This shaft carries the sliding rotor of a rope hoist's brake motor. Stations in mm from the mounting face, positive toward the fan:

- Roller bearings 35 x 72 x 17 at -50 to -33 and 226 to 243; lip seals on 35 mm at -61 to -53 and 247 to 254
- Rotor core: 44 mm bore, 38 to 158
- Brake spring: 44 mm inside, 607 N, between the core and a thrust race of 40 mm bore at 208
- The rotor slides 1.5 mm toward the fan to lift the brake, and must stop there
- Coupling hub, -140 to -104: involute spline, module 1.25, 20 teeth, sliding
- Brake wheel hub, 266 to 298: module 1.25, 24 teeth. A nut M24 x 1.5, 14 mm long, holds its outer end and moves it up to 10 mm inward as the lining wears
- 1380 rpm; 31 N m, 75 N m at starting
- 2000 a year

The steps fall from a 49 mm collar toward the fan, so core, spring, race, bearing ring, brake wheel and nut all go on from that end. The collar backs the core, against which the spring pushes.

Under the spring the shaft is 43.5 mm, which guides the coils. This step ends at 206.5 mm. The race stands at 208 mm, so the shoulder meets it after exactly 1.5 mm and ends the stroke.

The brake spline runs from 268 to 287 mm. It therefore lies wholly inside the wheel's hub, both new and moved in by 10 mm. From 291 mm the thread lets the nut follow.

The weakest section is the 21.6 mm neck at the coupling: 16 x 75,000 / (pi x 21.6³) = 38 MPa at starting. 42CrMo4 leaves a wide margin for reversals. The shaft is turned, and its seats are ground: 35.03 mm for the bearings and 44.04 mm for the core, both tight.

The lips of both seals must climb onto the 35 mm seats, at -96 and 255 mm. A chamfer of only 0.4 mm can fold or cut them, and grease from the rear bearing could then reach the brake. Both edges therefore have a smooth lead-in at 30 degrees to the axis, from 35 down to 32 mm over a length of 2.6 mm. The rear one begins at 252.4 mm. The lip of the rear seal faces the bearing, so it runs between 247 and 250.5 mm, at least 1.9 mm short of the lead-in. The rotor uses some of this room as the lining wears, until the nut is reset. A square end to the core's seat, at 158 mm, would leave an edge 0.27 mm high, which can scrape the core's bore; the seat therefore tapers down to 43.5 mm over its last 2 mm.

The model, in CadQuery:

```python
"""Hoist motor shaft. It is splined for the coupling and for the brake wheel."""

from math import acos, cos, degrees, pi, radians, sin, tan
import cadquery as cq

TIGHT = 0.04  # on a seat that is pressed
P6 = 0.03
GROUND = (2, 0.5, 0.5)  # width, depth and root radius of the undercut at a ground shoulder
RUN_OUT = {0.8: (1.3, 0.6), 1.5: (2, 1.1), 2: (3, 1.4), 3: (4, 2)}  # width and depth of the relief of a thread, by its pitch
SHAFT_FILLET = 1
BEARING = {"NU207": (35, 72, 17), "51108": (40, 60, 13)}
SHELL_END = 220
FLANGE_T = 12
CASING_END = SHELL_END + FLANGE_T

HUB_SPLINE = (1.25, 20)
BRAKE_SPLINE = (1.25, 24)
TYRE_SPAN = (-92, -48)
PRESSURE = radians(20)
BACKLASH = 0.03
MOTOR_SPLINE = (4 - CASING_END - TYRE_SPAN[0], 26 - CASING_END - TYRE_SPAN[0])

CORE = (38, 158)
SEAT_D = 44
FRONT_BEARING = -50
THRUST_AT = 208
REAR_BEARING = 226
ROTOR_STROKE = 1.5
HUB = (266, 298)
WEAR = 10
THREAD = (24, 1.5)
NUT_T = 14
BRAKE_TEETH = (HUB[0] + 2, HUB[1] - WEAR - 1)  # within the hub of a new wheel and of a worn one
BRAKE_SEAL_GAP = 4
BRAKE_SEAL_T = 7
# Small diameter and length of the smooth tapers for the lips of the seals, at 30 degrees, and for the core's bore
SEAL_LEAD_IN = (32, 2.6)
CORE_LEAD_IN = (SEAT_D - 0.5, 2)


def polar(r, angle):
    return r * cos(radians(angle)), r * sin(radians(angle))


def shaft(start, *steps, edge=0.8, tapers={}):
    """A stepped shaft with chamfered ends. A step is a diameter and the station where it ends;
    a seat or thread adds the width and depth of the relief at its shoulder, and has a lead-in at its other end
    if the step down there is higher than edge.
    One more number rounds the roots of its shoulders.
    Tapers give the lead-ins at some stations a small diameter and a length of their own."""
    corners, radii = [(0, start)], [0, *[step[0] / 2 for step in steps], 0]
    for (_, end, *more), before, r, after in zip(steps, radii, radii[1:], radii[2:]):
        relief, root = (more[:2], more[2:]) if len(more) > 1 else ([], more)
        for at, way, beside in ((start, 1, before), (end, -1, after)):
            if relief and beside > r:
                corners += [(r - relief[1], at, *root), (r - relief[1], at + way * relief[0]), (r, at + way * sum(relief))][::way]
            elif at in tapers and beside < r:
                small, length = tapers[at]
                corners += [(small / 2, at), (r, at + way * length)][::way]
            elif not beside or relief and r - beside > edge:
                corners += [(r - edge, at), (r, at + way * edge)][::way]
            else:
                corners.append((r, at, *root) if beside > r else (r, at))
        start = end
    corners.append((0, start))
    corners = list(dict.fromkeys(corners))  # a taper may end on the next step

    section = cq.Sketch().polygon([corner[:2] for corner in corners + corners[:1]])
    for x, y, radius in [corner for corner in corners if len(corner) == 3]:
        section = section.vertices(cq.selectors.NearestToPointSelector((x, y, 0))).fillet(radius).reset()
    return cq.Workplane("XZ").placeSketch(section).revolve(360, (0, 0, 0), (0, 1, 0))


def teeth(size, start, end):
    """Involute teeth, the first on +x."""
    module, count = size
    pitch_r = module * count / 2
    base, tip, root = pitch_r * cos(PRESSURE), pitch_r + module, pitch_r - 1.25 * module
    thickness = pi * pitch_r / count - BACKLASH

    def half_angle(r):
        roll = acos(min(base / r, 1))
        return degrees(thickness / (2 * pitch_r) + tan(PRESSURE) - PRESSURE - tan(roll) + roll)

    radii = [root + share * (tip - root) for share in (0, 0.2, 0.45, 0.7, 1)]
    profile = cq.Workplane("XY", origin=(0, 0, start)).moveTo(*polar(root, -half_angle(root)))
    for k in range(count):
        centre = k * 360 / count
        rising = [polar(r, centre - half_angle(r)) for r in radii]
        falling = [polar(r, centre + half_angle(r)) for r in reversed(radii)]
        profile = (
            profile.spline(rising[1:], includeCurrent=True)
            .lineTo(*falling[0])
            .spline(falling[1:], includeCurrent=True)
            .lineTo(*polar(root, centre + 360 / count - half_angle(root)))
        )
    return profile.close().extrude(end - start)


def neck(size):
    """The diameter that lets the hob run out of a spline."""
    return size[0] * (size[1] - 2.5) - 0.3


bore_d, _, bearing_w = BEARING["NU207"]
brake_seal_at = REAR_BEARING + bearing_w + BRAKE_SEAL_GAP

# the step under the spring ends the stroke
body = shaft(
    MOTOR_SPLINE[0] - 1,
    (neck(HUB_SPLINE), MOTOR_SPLINE[1] + 18, SHAFT_FILLET),
    (bore_d + P6, FRONT_BEARING + bearing_w, *GROUND),
    (bore_d + 5, CORE[0] - 6, SHAFT_FILLET),
    (SEAT_D + 5, CORE[0]),
    (SEAT_D + TIGHT, CORE[1], *GROUND),
    (SEAT_D - 0.5, THRUST_AT - ROTOR_STROKE),
    (BEARING["51108"][0] - 0.2, REAR_BEARING),
    (bore_d + P6, brake_seal_at + BRAKE_SEAL_T + 1, *GROUND),
    (neck(BRAKE_SPLINE), HUB[1] - WEAR, SHAFT_FILLET),
    (THREAD[0], HUB[1] + NUT_T + 4, *RUN_OUT[THREAD[1]]),
    edge=0.4,
    tapers={MOTOR_SPLINE[1] + 18: SEAL_LEAD_IN, CORE[1]: CORE_LEAD_IN, brake_seal_at + BRAKE_SEAL_T + 1: SEAL_LEAD_IN},
)

result = body.union(teeth(HUB_SPLINE, *MOTOR_SPLINE)).union(teeth(BRAKE_SPLINE, *BRAKE_TEETH))
```
